- Closes the open side of a terminal column and joins the column to a busbar base on its right.
- Datum: x from the base's middle, z from its underside, d forward from its back.
- Opening: x -46.6 to -44.8, inside the column's rim, about 111.5 high and 80.5 deep, with more room inward beside the terminals.
- Three cable terminals in the column, tilted 20° up toward the front, clamp at d 63.8, z 98.3; d 72.3, z 60.3; and d 73.3, z 22.3. Each has a cable pocket over a copper shelf, and lower down a ramp for the screwdriver that opens its spring. The lid closes the pockets, backs the shelves from above and carries the free edges of the upper two ramps.
- Five bosses in the column, for 2.9 x 9.5 screws, end at x -49.5. They stand at d 42.6, z 106.6; d 51.1, z 68.6; d 52.1, z 30.6; d 24, z 36; and d 12.3, z 60.2.
- The base's side wall, x -44.8 to -43, has three slots, 2 to 2.5 wide, at z 28.6, 43.4 and 66.6, from d 8 to 28.5. They are open while its two shells are apart. Beside each slot, a ramp on the wall's inner face rises from nothing at d 15 to 0.24 at d 8 and takes up the play under the key's head.
- Load: 100 N pulling the column away from the base at d 80.
- Three live copper tails, 2 thick, cross the lid with undersides at z 79, 92 and 105, back of d 23.6. The base is open in front of them, z 73.3 to 111.5, x -44.8 to -33.6.
- Creepage from the terminals through the seam: 8.
- 50,000 a year.

The load sets the joint: 100 N at 72 mm ahead of the slots' rear ends is 7.2 N m. Three T-keys, as long as the slots, carry it. With the force shared equally and rising evenly toward the front, each sees 17 N/mm there, or 8 MPa in its 2.2 mm stem. Heads 5.8 mm wide bear behind the wall. The keys taper, so they start loose and end snug.

PA6-GF30 V0 gives the stiffness and insulation. The lid is moulded, parted on its inner face, and a slide from behind forms the grooves beside the stems.

Slots open at the back let the lid pass over the copper tails. A panel on the outer face covers the base's opening in front of them.

A flat seam would be too short a path, so tongues 4 mm deep stand inside it: up one side and down the other makes 8 mm. Five recessed seats take the screws into the column.

The model, in CadQuery:

```python
"""Infeed lid."""

import math

import cadquery as cq

DRAFT = 0.5
WALL = 1.8
RIB = 1.4
PLAY, METAL_PLAY = 0.2, 0.35  # between mouldings, and round stamped or welded metal
HALF = 44.8
TOP = 113.3
SLOPE_D = 2.9
ROOM_X, ROOM_Z = 32.2, (71.8, 111.5)  # bar room
PORT_X = ROOM_X + RIB
PORT_Z = (73.3, ROOM_Z[1])
COPPER = 2
BEND_R = 1.6
PHASE = 13
BAR_Z = [104 - k * PHASE for k in range(3)]
COLUMN_X = (-63, -HALF)
SKIN = 1.5
RIM = 0.9
INNER_X = (COLUMN_X[0] + SKIN, COLUMN_X[1] - WALL)
COLUMN_ARC = [(83.4, 0), (84, 21), (72, TOP)]
COLUMN_BACK = [(SLOPE_D, TOP), (1.7, 105), (1.7, 75), (5.7, 75), (5.7, 23), (33, 23), (33, 0)]
TONGUE, TONGUE_X = 1, INNER_X[1] - 4  # tongues give the lid's seam 8 of creepage and carry the tool ramps' free edges
TONGUES = [[(35.5, 20), (35.5, 2.5), (77.5, 2.5)], [(52, 109), (52, 110.8), (64.8, 110.8)],
           [(46, 76.6), (70, 76.6)], [(54.5, 38.6), (78.5, 38.6)]]
PRY_NOTCH, PRY_DEEP = ((76.5, 80), (75, 79.7)), 0.7
PANEL_D, PANEL_BORDER, PANEL_RISE = (29.2, 30.8), (0.8, 2), 0.4
KEYS, KEY_D, KEY_X, KEY_STEM, KEY_HEAD = (28.6, 43.4, 66.6), (8, 28.5), (-42.9, -40.7), 2.2, 5.8  # tapered T-keys
KEY_SCREWS = [(24, 36), (12.3, 60.2)]
TAIL_SLOT_D = 24
TILT, CLAMPS = 20, [(63.8, 98.3), (72.3, 60.3), (73.3, 22.3)]
TILT_COS, TILT_SIN = math.cos(math.radians(TILT)), math.sin(math.radians(TILT))
SHELF_LEDGE = ((-11.5, -2.5), (0.4, 2.8))
CABLE_STOP = ((-20.8, -19), (0.4, 9))
WEDGE, WEDGE_DEEP, WEDGE_WALL = [(-10.7, 2.6), (-10.7, 8.7), (-20.7, 8.7), (-21.1, 6)], 3.9, 1.2
LID_SCREW = (-17.1, 15.1)
LID_SCREWS = [(d + LID_SCREW[0] * TILT_COS - LID_SCREW[1] * TILT_SIN,
               z + LID_SCREW[0] * TILT_SIN + LID_SCREW[1] * TILT_COS) for d, z in CLAMPS] + KEY_SCREWS
BEND_X = INNER_X[0] + COPPER + BEND_R
CLEAR = 3.2
COUNTERBORE = 6.6
LID_CUP = 8.8
LID_SEAT_X, LID_BOSS_X = -47.7, -49.5


def about(middle, width):
    return middle - width / 2, middle + width / 2


def inset(span, by):
    return span[0] + by, span[1] - by


def rect(depths, zs):
    return [(depths[0], zs[0]), (depths[1], zs[0]), (depths[1], zs[1]), (depths[0], zs[1])]


def side(x, clamp=None):
    """A workplane in side view (depth, z), or in the tilted frame of a clamp."""
    if clamp:
        return cq.Workplane(cq.Plane((x, -clamp[0], clamp[1]), (0, -TILT_COS, TILT_SIN), (-1, 0, 0)))
    return cq.Workplane(cq.Plane((x, 0, 0), (0, -1, 0), (-1, 0, 0)))


def profile(points, xs, clamp=None, grow=0):
    """A side profile, drafted from the first x to the second."""
    outline = side(xs[0], clamp).polyline(points).close()
    if grow:
        outline = outline.offset2D(grow)
    return outline.extrude(xs[0] - xs[1], taper=DRAFT)


def pins(points, diameter, xs, angle=DRAFT):
    """Circles in side view, drafted from the first x to the second."""
    return side(xs[0]).pushPoints(points).circle(diameter / 2).extrude(xs[0] - xs[1], taper=angle)


def strip(start, end, width, xs):
    """A straight wall of even width with round ends, drafted from the first x to the second."""
    run, rise = end[0] - start[0], end[1] - start[1]
    return (
        side(xs[0])
        .center((start[0] + end[0]) / 2, (start[1] + end[1]) / 2)
        .slot2D(math.hypot(run, rise) + width, width, math.degrees(math.atan2(rise, run)))
        .extrude(xs[0] - xs[1], taper=DRAFT)
    )


def key_grooves():
    """The groove on each side of a key's stem, which takes the shells' side wall."""
    xs, zs = (COLUMN_X[1], KEY_X[0]), (KEY_STEM / 2, KEY_HEAD / 2 + 1)
    spread = 2 * KEY_D[1] * math.tan(math.radians(DRAFT))
    return (
        cq.Workplane("XZ")
        .pushPoints([(sum(xs) / 2, z + way * sum(zs) / 2) for z in KEYS for way in (-1, 1)])
        .rect(xs[1] - xs[0] + spread, zs[1] - zs[0] + spread)
        .extrude(KEY_D[1], taper=DRAFT)
    )


outer, inner = COLUMN_X[1], INNER_X[1]
lid = (
    side(outer)
    .moveTo(*COLUMN_ARC[0])
    .threePointArc(COLUMN_ARC[1], COLUMN_ARC[2])
    .polyline(COLUMN_BACK, includeCurrent=True)
    .close()
    .offset2D(-(RIM + PLAY), "intersection")
    .extrude(WALL)
)
lid = lid.edges("|X").filter(lambda e: abs(e.Center().z - COLUMN_BACK[1][1]) > 1).fillet(0.5)
lid = lid.cut(
    side(outer + 1)
    .pushPoints([(TAIL_SLOT_D / 2, z + COPPER / 2) for z in BAR_Z])
    .rect(TAIL_SLOT_D, 2 * (COPPER + METAL_PLAY))
    .extrude(WALL + 2)
)
for points in TONGUES:
    for start, end in zip(points, points[1:]):
        lid = lid.union(strip(start, end, TONGUE, (inner, TONGUE_X)))
lid = lid.cut(profile(rect(*PRY_NOTCH), (outer, outer - PRY_DEEP)))

# Cored cheek and end wall of each cable pocket, a ledge that backs the shelf against the tool, and the screws' seats
cheek = outer - WEDGE_DEEP - WEDGE_WALL
for clamp in CLAMPS:
    lid = (
        lid.union(profile(WEDGE, (inner, cheek), clamp, grow=WEDGE_WALL))
        .union(profile(rect(*SHELF_LEDGE), (inner, cheek), clamp))
        .union(profile(rect(*CABLE_STOP), (inner, BEND_X + 2 * PLAY), clamp))
        .cut(profile(WEDGE, (outer, outer - WEDGE_DEEP), clamp))
    )
lid = (
    lid.union(pins(LID_SCREWS, LID_CUP, (inner, LID_BOSS_X)))
    .cut(pins(LID_SCREWS, COUNTERBORE, (outer, LID_SEAT_X)))
    .cut(pins(LID_SCREWS, CLEAR, (outer, LID_BOSS_X), 0))
)

# Blanking panel over the welded laps
zs, end = inset(PORT_Z, PLAY), -PORT_X - PLAY
lid = lid.union(profile(rect(PANEL_D, zs), (outer, end)))
lid = lid.union(
    profile(rect(about(PANEL_D[1], 2 * PANEL_RISE), inset(zs, PANEL_BORDER[1])), (outer, end - PANEL_BORDER[0]))
)

for z in KEYS:
    lid = lid.union(profile(rect(KEY_D, about(z, KEY_HEAD)), (outer, KEY_X[1])))
lid = lid.cut(key_grooves())

result = lid
```
